A monitor's nozzle has to be turned until its camera is on top and then clamped there, and this part does the clamping. It runs loose on a pipe end 88.9 mm across, behind a collar 96 mm across and 5 mm thick. The nozzle's foot butts on the collar's other side and has a male M100 × 2 thread, 13 mm long, in anodised aluminium. Water at 10 bar pushes the joint apart with up to 6.4 kN. It is tightened with a hook spanner, outdoors and wet, often years after it was fitted. One a robot, 100 a year.

The thread pulls without turning the nozzle, so the angle can be set first and then locked. The nut is turned from 304 and left bare, since paint would not last under a spanner. Wet stainless steel corrodes an aluminium thread wherever the anodising has worn through, and after some years the nut would seize. The thread is therefore coated with waterproof grease before the nut goes on, and again whenever it is undone. The anaerobic sealant that locks the robot's other threads without a locknut stays off this one: over so large a thread it would hold the nut against a hook spanner. The program's note on the nut calls for the grease and rules out the sealant.

A lip 7 mm thick, bored 89.3 mm, slides on the pipe and catches the 96 mm collar. In shear it carries the 6.4 kN with about 3 MPa. Next comes a 5 mm relief of 101 mm bore, which houses the collar and lets the threading tool run out. The M100 × 2 thread follows, 16 mm long, so it covers all 13 mm of the nozzle's thread.

The outside is 112 mm, which leaves 6 mm of wall over the thread. The four spanner holes, 5 mm across and 4 mm deep, are drilled over the lip, where there is 11 mm of metal.

CAD program (build123d, mm):

```python
"""Swivel nut. z runs toward the nozzle from the weld behind the pipe end; the nut's lip starts at 13, and the collar at 20."""

import math
from collections import namedtuple
from build123d import *

Round = namedtuple("Round", "outside inside start threads", defaults=((), 0, ()))
Thread = namedtuple("Thread", "male d pitch start end")
EDGE = 0.5  # lead-in chamfer on turned ends, shoulders and bores
SWIVEL_NUT = Round([(112, 28)], [(89.3, 7), (101, 5), (100, 16)], 13, [Thread(False, 100, 2, 41, 25)])  # clamps the nozzle to the pipe end with its camera on top; its thread goes on with waterproof grease, never sealant
SPANNER_HOLE, SPANNER_HOLE_AT = (5, 4), 17
Z = Vector(0, 0, 1)
UNDER = (Align.CENTER, Align.CENTER, Align.MAX)
CUT = Mode.SUBTRACT


def frame(origin, z=Z, x=None):
    return Plane(origin, x_dir=x, z_dir=z).location


def polar(r, angle, about=(0, 0)):
    return about[0] + r * math.cos(math.radians(angle)), about[1] + r * math.sin(math.radians(angle))


def end_of(turned):
    return turned.start + sum(step[-1] for step in turned.outside)


def contour(steps, start, way):
    """(r, z) along the outside (way 1) or the bore (way -1), with a chamfer on each square edge that stands out."""
    points, z = [], start
    for k, (*ds, length) in enumerate(steps):
        r0, r1 = ds[0] / 2, ds[-1] / 2
        before = way * (r0 - steps[k - 1][-2] / 2) if k else math.inf
        after = way * (r1 - steps[k + 1][0] / 2) if k + 1 < len(steps) else math.inf
        square = r0 == r1 and length > 3 * EDGE
        points += [(r0 - way * EDGE, z), (r0, z + EDGE)] if square and before > 2 * EDGE else [(r0, z)]
        z += length
        points += [(r1, z - EDGE), (r1 - way * EDGE, z)] if square and after > 2 * EDGE else [(r1, z)]
    return [p for p, q in zip(points, points[1:] + [None]) if p != q]


def half_section(turned):
    bore = contour(turned.inside, turned.start, -1) or [(0, turned.start), (0, end_of(turned))]
    return Face(Wire.make_polygon([(r, 0, z) for r, z in contour(turned.outside, turned.start, 1) + bore[::-1]]))


def ring(pcd, count, first=0):
    return [polar(pcd / 2, first + k * 360 / count) for k in range(count)]


def drill(places, d, depth):
    """Holes down from each place."""
    with Locations(*places):
        Cylinder(d / 2, depth, align=UNDER, mode=CUT)


def radial(d, count, z, first=0):
    """Places round a diameter, each with its z pointing outward."""
    return [frame((x, y, z), (x, y, 0)) for x, y in ring(d, count, first)]


with BuildPart() as nut:
    revolve(half_section(SWIVEL_NUT), Axis.Z)
    drill(radial(SWIVEL_NUT.outside[0][0], 4, SPANNER_HOLE_AT, 45), *SPANNER_HOLE)

result = nut.part
```
